Cables and an air hose rise through the middle of a robot's waist, where a hollow shaft of 36 mm bore spins around them at up to 3,750 rpm; something fixed has to keep them apart. Measured down from the top of the turret's hub, the hub is 12 mm thick and can be bored to suit, and the spinning parts lie between 13 and 86 mm. The lines are a 10 mm bundle and a 4 mm hose, which twist as the waist turns ±170°, and nylon bushes will line both ends. There are 200 to make each year.

A plain tube, fixed in the hub and free at its lower end, does the job. Drawn aluminium of 30 × 2 mm leaves 3 mm all round inside the spinning shaft. That is enough to use the tube as drawn, without turning it straight or round. The 26 mm bore gives the bundle and hose room to twist past each other.

At 88 mm it starts flush with the hub's top and ends 2 mm below the last spinning part, so no cable can touch one. It is bonded in over the hub's 12 mm, in a bore 0.15 mm larger, which accepts the tolerance of drawn tube. A press fit would need a ground or turned end.

The only work is sawing to length and tumbling, which takes the burrs off both ends.

The model, in FreeCAD:

```python
"""Waist cable tube."""

import FreeCAD as App
import Part
from FreeCAD import Vector

TUBES = {"J1": (30, 2, 88), "J4": (19, 1, 64), "J6": (17, 1, 110)}  # cable tubes: diameter, wall, length


def make_tube(d, wall, length):
    tube = Part.makeCylinder(d / 2, length)
    bore = Part.makeCylinder(d / 2 - wall, length + 2, Vector(0, 0, -1))
    return tube.cut(bore)


result = make_tube(*TUBES['J1'])
Part.show(result)
```
